- Holds the ends of four silica capillaries where they enter a pump's polymer port, sealed at 50 bar.
- Datum: the port's outer face; depths run inward.
- Capillaries: 0.36 mm diameter, side by side at 0.4 mm pitch, potted in with epoxy.
- A double-cone ferrule with a 3 mm bore seals round the part. Its inner end lies 9.9 mm deep.
- Behind it the port is 3.8 mm wide, down to 11.5 mm.
- A hand knob with a 3.2 mm bore tightens the ferrule and ends 12 mm outside the face.
- To change the array, part, ferrule and knob are drawn straight out by 12 mm and must then be clear of the port. A 5 mm wide slot takes the outer end beyond 25 mm.
- It touches polymer and water, and must neither conduct nor corrode.
- Number: 500 a year.

Pressure tries to push this part out of the port: 50 bar on the sealed 3 mm diameter is 5 N/mm² x 7.1 mm² = 35 N. Friction in the ferrule shouldn't carry that alone, so the inner end has a collar, 3.7 mm across and 1 mm long, that bears on the ferrule. Shear at its root is 35 N / 9.4 mm² = 3.7 MPa, little for PEEK, which also insulates and resists polymer.

The collar ends 10.9 mm deep, so a 12 mm draw clears the port by 1.1 mm. The ferrule goes on from the other end, over the 3 mm shank, which has a small chamfer.

Four capillaries in a row measure 1.56 mm, so the bore is 1.6 mm. At 28 mm overall the shank stands 5 mm out of the knob, and the potting has a long bond. The part is turned. A 1.6 mm hole of that length is drilled from both ends, so each drill goes only 14 mm deep.

CAD program (OpenSCAD, mm):

```openscad
// Array tip. z = 0 is its inner end, 10.9 mm deep in the port; z runs outward.

$fn = 96;

TIP_COLLAR = 1;

// Revolves a closed profile of [diameter, z].
module turned(profile) {
    rotate_extrude()
        polygon([for (p = profile) [p[0] / 2, p[1]]]);
}

turned([
    [1.6, 0], [3.7, 0], [3.7, TIP_COLLAR], [3, TIP_COLLAR],
    [3, 27.5], [2.6, 28], [1.6, 28]
]);
```
